The machinery housing of a wafer station has a floor, a deck and two upright sides. One design of side must serve left and right. Heights are from the floor's top, y from mid-length.

- Floor: a rebate 8.2 mm wide and 3 mm deep, open outward, with places for 4 mm pins at y ±95 and holes for M3 screws at y 0, ±65 and ±130, all 4 mm in from the floor's outer edge.
- Deck: underside at 70 mm, with the same rebate above it, a place for one pin at y 0 and holes for M4 screws at y ±65 and ±125, all 4 mm in from the deck's outer edge.
- Covers close on the ends at y ±150, except right rear, each with an M3 screw at height 31.
- An air filter hangs inside on two M3 screws, at y 53 and 63, height 45.
- Grease must reach two guide nipples from outside, at y ±36, height 11.8. The openings are shut in use.
- Lifting the unit by its top: 88 N a side.
- Unit's mass limit: 20 kg.
- Cleanroom; 300 a year.

The threads in its edges call for a solid milled plate, 300 x 76 mm. In 6061-T6 it weighs about 0.55 kg; two in steel would add 2 kg to the unit.

The middle is 9 mm thick. Tongues 8 mm thick and 5 mm high stand in the 3 mm rebates, so the shoulders stay 2 mm clear of floor and deck. With 0.2 mm of side play, the pins alone set the position. Their bores are 3.98 mm for a press fit: two below, one above.

Five M3 threads in the lower edge share the 88 N lift, 18 N each. Four M4 threads hold the deck, with 2 mm of metal either side of each.

Two M8 ports face the grease nipples and are closed by screws. All holes are symmetrical about mid-length except the filter's, so the same plate, turned half round, fits the other side. Anodising leaves threads and fits bare.

CAD program (OpenSCAD, mm):

```openscad
// Side plate. Its tongues stand in the rebates of the floor and the deck, clear of their shoulders: the dowels alone locate it.
// z = 0 is the plate's lower edge, 3 mm below the floor's top; +x points outward.
// The heights among the constants count from the underside of the unit's base plate, 20 mm below the floor's top; NIPPLE_Z counts from the guide rail's underside.

$fn = 96;
EPS = 0.01;

// rotations that turn the z axis that way
UP = [0, 0, 0];
DOWN = [180, 0, 0];
RIGHT = [0, 90, 0];
LEFT = [0, -90, 0];
BOTH = [1, -1];
PITCH = [[2, 0.4], [2.5, 0.45], [3, 0.5], [4, 0.7], [5, 0.8], [6, 1], [8, 1.25]];
DOWEL_FIT = 0.02;  // dowels are tight on one side and free on the other
REAM_STOCK = 0.2;
LEAD_IN = 0.3;
BASE_T = 10;
BODY_Y = 150;
PLATE_T = 8;
FRAME_CORNER = 1;
FLOOR_T = 10;
REBATE = 3;
SIDE_T = 9;
TONGUE_L = 5;
FLOOR_Z = BASE_T + FLOOR_T;
DECK_UNDER = 90;
SIDE_Z = FLOOR_Z - REBATE;
SIDE_TOP = DECK_UNDER + REBATE;
FLOOR_SCREW_Y = [-130, -65, 0, 65, 130];
FLOOR_THREAD = 8;
FRAME_SCREW_Y = [-125, -65, 65, 125];
FRAME_THREAD = 10.5;
DOWEL_Y = [-95, 95];
DOWEL_D = 4;
DOWEL_L = 12;  // ISO 2338
DOWEL_TIGHT = DOWEL_D - DOWEL_FIT;
SIDE_DOWEL_OUT = 4;
GREASE_PORT = 8;
COVER_THREAD = 6;
SIDE_SCREW_Z = 51;
AIR_AT = [185.5, 76];
GUIDE_Y = 36;
NIPPLE_Z = 12.8;
RAIL_SEAT = 1;
RAIL_Z = FLOOR_Z - RAIL_SEAT;
// on the right side plate, within reach from the rear
FILTER_Y = 58;
FILTER_Z = AIR_AT[1];
FILTER_THREAD = 5;
FILTER_SCREWS = [[-11, -5], [-11, 5]];  // z, y

height = SIDE_TOP - SIDE_Z;

// A place whose z axis points that way.
module facing(way, x, y, z) {
    translate([x, y, z]) rotate(way) children();
}

module drill(diameter, depth) {
    translate([0, 0, -depth]) cylinder(d = diameter, h = depth + EPS);
}

module tap_blind(size, depth) {
    pitch = lookup(size, PITCH);
    drill(size - pitch, depth + 3 * pitch);
    drill(size, depth);
}

// A fitting hole with a lead-in.
module ream(diameter, depth) {
    drill(diameter, depth);
    translate([0, 0, -LEAD_IN])
        cylinder(r1 = diameter / 2, r2 = diameter / 2 + LEAD_IN + EPS, h = LEAD_IN + EPS);
}

module ream_blind(diameter, depth, spare = 1) {
    drill(round((diameter - REAM_STOCK) * 10) / 10, depth + spare);
    ream(diameter, depth);
}

// Plan of the plate, its outer corners chamfered.
module plan(thickness) {
    outer = PLATE_T / 2;
    inner = outer - thickness;
    polygon([
        [inner, -BODY_Y],
        [outer - FRAME_CORNER, -BODY_Y],
        [outer, -BODY_Y + FRAME_CORNER],
        [outer, BODY_Y - FRAME_CORNER],
        [outer - FRAME_CORNER, BODY_Y],
        [inner, BODY_Y]
    ]);
}

difference() {
    union() {
        linear_extrude(height) plan(PLATE_T);
        translate([0, 0, TONGUE_L])
            linear_extrude(height - 2 * TONGUE_L) plan(SIDE_T);
    }

    for (y = FLOOR_SCREW_Y)
        facing(DOWN, 0, y, 0) tap_blind(3, FLOOR_THREAD);

    for (y = FRAME_SCREW_Y)
        facing(UP, 0, y, height) tap_blind(4, FRAME_THREAD);

    facing(UP, 0, 0, height) ream_blind(DOWEL_TIGHT, DOWEL_L - SIDE_DOWEL_OUT);
    for (y = DOWEL_Y)
        facing(DOWN, 0, y, 0) ream_blind(DOWEL_TIGHT, DOWEL_L - SIDE_DOWEL_OUT);

    for (j = BOTH) {
        facing(RIGHT, PLATE_T / 2, j * GUIDE_Y, RAIL_Z + NIPPLE_Z - SIDE_Z)
            drill(GREASE_PORT, SIDE_T + EPS);
        facing([-90 * j, 0, 0], 0, j * BODY_Y, SIDE_SCREW_Z - SIDE_Z)
            tap_blind(3, COVER_THREAD);
    }

    for (p = FILTER_SCREWS)
        facing(LEFT, PLATE_T / 2 - SIDE_T, FILTER_Y + p[1], FILTER_Z - SIDE_Z + p[0])
            tap_blind(3, FILTER_THREAD);
}
```
